The thresher's walls are 3 mm sheet, too thin to hold its main drive. Design a pad to be welded on them.

Two places take a flanged bearing for a 36 mm hexagon shaft: M12 bolts 72 mm either side of the centre, housing 175 mm long, inner ring 51.7 in diameter. The belt pulls each with up to 8 kN across the shaft.

The third place takes a bevel gearbox: flange 160 wide and 212 high, M12 bolts at ±60 across and ±88 up from the centre, 600 N m of reaction.

All bolts are 25 long and pass through a 14 mm flange. The wall ends 138 mm above the centre. At the two bearings it also has a front edge: 105 mm ahead of the centre down to 60 mm below it, then slanting to 75 mm ahead at 100 mm below, and straight down from there. One part number for all three, please; 300 a year.

Both flanges leave 11 mm of bolt, so a 12 mm plate takes the whole thread and the tip stays off the wall behind. That sets the thickness.

The outline must cover both neighbours. At 180 x 220 with 15 mm corners it stands 10 mm past the gearbox's flange at the sides, 4 mm past it at top and bottom, and 2.5 mm past the bearing's ends. Its edge is about 770 mm long. At the bearings the lower front corner hangs up to 12 mm past the wall's slanting edge, so about 40 mm of it has no sheet to be welded to. The other 730 mm spread the 8 kN into the thin sheet, at 11 N per mm.

Both bolt patterns are in every pad: two holes at ±72 and four at ±60, ±88, all tapped M12. The gearbox's bolts lie 106 mm from the centre, so 600 N m puts only 1.4 kN on each. The unused threads cost less than a second part number.

The 70.4 mm bore clears shaft and inner ring. S235 is enough and welds easily to the wall. The blank is laser-cut, then drilled and tapped in a jig.

The model, in CadQuery:

```python
"""Heavy pad. For a bearing of the countershaft, or for the rotor's gearbox."""

import cadquery as cq

HEAVY_HEX = 36

HEAVY_UNIT = (HEAVY_HEX, 144, 50, 51.7, 51)
PAD_T = 12
SIDES = (1, -1)  # toward +x and -x
ROTOR_BOX_HOLES = [(dx, dz) for dx in (-60, 60) for dz in (-88, 88)]

pad = (
    cq.Workplane("XY")
    .rect(180, 220)
    .extrude(PAD_T)
    .edges("|Z")
    .fillet(15)
)
pad = pad.cut(cq.Workplane("XY").circle(70.4 / 2).extrude(PAD_T))
pad = pad.cut(
    cq.Workplane("XY")
    .pushPoints([(s * HEAVY_UNIT[1] / 2, 0) for s in SIDES] + ROTOR_BOX_HOLES)
    .circle(12 / 2)
    .extrude(PAD_T)
)

result = pad
```
